Closes the electronics end of a small servo and keeps its circuit board in place. Heights are from the joint with the case, z = 0, downward negative; x = 0 is the centre.

- Case rim: 39.8 × 19.8 outside, 37.6 × 17.6 inside, with screw columns of 1.9 radius in the corners.
- Four 1.7 mm screws on 35.6 × 15.6, heads 3.2 across, clamp the whole case through this part.
- Board: 34.8 × 16.8 × 0.8, top at z 0, corners cut by 3.6; solder tails reach z −1.2.
- Lead grommet at one end: inner flange 7.4 wide, x 17.9 to 18.8, reaching z −0.7.
- Motor toward the other end: 17 across, upright on the centre line at x −9.9; its lower end stands at z 0 and reaches x −18.4.
- Room below the joint: 6 mm, screw heads included.
- Dust and vibration, up to 45 °C.
- It should fit either way round.
- 60,000 a year.

A shallow tray in PBT-GF30 answers this, injection moulded with a straight pull.

It is 2.8 mm high with a 1.1 mm floor. The tray's floor is then at z −1.7, 0.5 mm clear of the solder tails. The corners stay solid to full height, so the screws clamp through columns and do not bend the floor.

Four low posts stand 0.2 mm under the board's long edges. They limit its drop without forcing it upward when the screws are tightened.

Short lips at both ends rise 0.8 mm into the case, with 0.1 mm to its wall, and locate the lid. Each end has an 8 mm gap between its lips. The grommet needs one and the motor the other, as a lip across the middle would run into it. Both gaps are alike, so the lid goes on either way.

The rim is 0.05 mm a side smaller than the case and bevelled by 0.15 mm, so a slight mismatch leaves no proud edge.

The model, in build123d:

```python
"""Bottom lid. Here z = 0 is its outer face, and the joint with the case is at z = LID_H."""

import math
from build123d import *

LENGTH, WIDTH, CORNER_R = 39.4, 19.4, 1.0  # of the case at its far end, CASE_H above the joint; it widens toward the lid
DRAFT = 0.6
SCREW_PITCH = (35.6, 15.6)
SCREW_HOLE_D = 1.9
COLUMN_R = 1.9
LID_H, CASE_H, SEAM_BEVEL = 2.8, 19.2, 0.15
CASE_WALL = 1.1
FLOOR_T = 1.1
LIP_T = 0.8
LIP_H = 0.8
PLAY = 0.05
LEAD_IN = 0.3
TIP_BEVEL = 0.2
INSIDE_R = 0.4
GAP = 0.2
EDGE_R = 0.3
BOARD_T = 0.8
POST_PITCH, POST_W, POST_L = (26, 16.4), 1.0, 2.0
NECK_W = 6.0
FLANGE = 0.7
ON_BASE = (Align.CENTER, Align.CENTER, Align.MIN)


def level(z):
    return Plane.XY.offset(z)


def lean(height):
    """How far a drafted wall leans over this height."""
    return height * math.tan(math.radians(DRAFT))


def edges_at(builder, z):
    """The edges that lie flat at height z."""
    return builder.edges().filter_by(Plane.XY).filter_by_position(Axis.Z, z - 0.01, z + 0.01)


def outline(z, grow=0.0):
    """The case's outline at height z, grown on every side."""
    with BuildSketch(level(z)) as sketch:
        RectangleRounded(LENGTH + 2 * grow, WIDTH + 2 * grow, max(CORNER_R + grow, EDGE_R))
    return sketch.sketch


def room(z, grow):
    """The inside of the lid, between the four screw columns."""
    with BuildSketch(level(z)) as sketch:
        Rectangle(LENGTH + 2 * grow, WIDTH + 2 * grow)
        with GridLocations(*SCREW_PITCH, 2, 2):
            Circle(COLUMN_R, mode=Mode.SUBTRACT)
    return sketch.sketch


grow = lean(CASE_H) - PLAY
with BuildPart() as lid:
    extrude(outline(LID_H, grow), -LID_H, taper=2 * DRAFT)
    fillet(lid.edges().group_by(Axis.Z)[0], EDGE_R)
    chamfer(edges_at(lid, LID_H), SEAM_BEVEL)
    # Tray, the board's posts, and the lips, with a gap at one end for the grommet and at the other for the motor, both alike so that it fits either way round
    extrude(room(LID_H, lean(CASE_H) - CASE_WALL), FLOOR_T - LID_H, mode=Mode.SUBTRACT)
    fillet(edges_at(lid, FLOOR_T), INSIDE_R)
    lip_x, lip_y = LENGTH / 2 + lean(CASE_H) - CASE_WALL - (GAP + LIP_T) / 2, SCREW_PITCH[1] / 2 - COLUMN_R - GAP / 2
    with BuildSketch(level(FLOOR_T)):
        with GridLocations(2 * lip_x, 0, 2, 1):
            Rectangle(LIP_T, 2 * lip_y)
        Rectangle(LENGTH, NECK_W + 2 * FLANGE + 2 * LEAD_IN, mode=Mode.SUBTRACT)
    extrude(amount=LID_H - FLOOR_T + LIP_H)
    chamfer(lid.edges().group_by(Axis.Z)[-1], TIP_BEVEL)
    with BuildSketch(level(FLOOR_T)):
        with GridLocations(2 * (lip_x + LIP_T / 2), 0, 2, 1):
            Rectangle(2 * LIP_T, SCREW_PITCH[1])
        Rectangle(LENGTH, NECK_W + 2 * FLANGE + 2 * LEAD_IN, mode=Mode.SUBTRACT)
    extrude(amount=LID_H - FLOOR_T)
    with Locations((0, 0, FLOOR_T)), GridLocations(*POST_PITCH, 2, 2):
        Box(POST_W, POST_L, LID_H - BOARD_T - FLOOR_T - GAP, align=ON_BASE)
    with GridLocations(*SCREW_PITCH, 2, 2):
        Cylinder(SCREW_HOLE_D / 2, LID_H, align=ON_BASE, mode=Mode.SUBTRACT)

result = lid.part
```
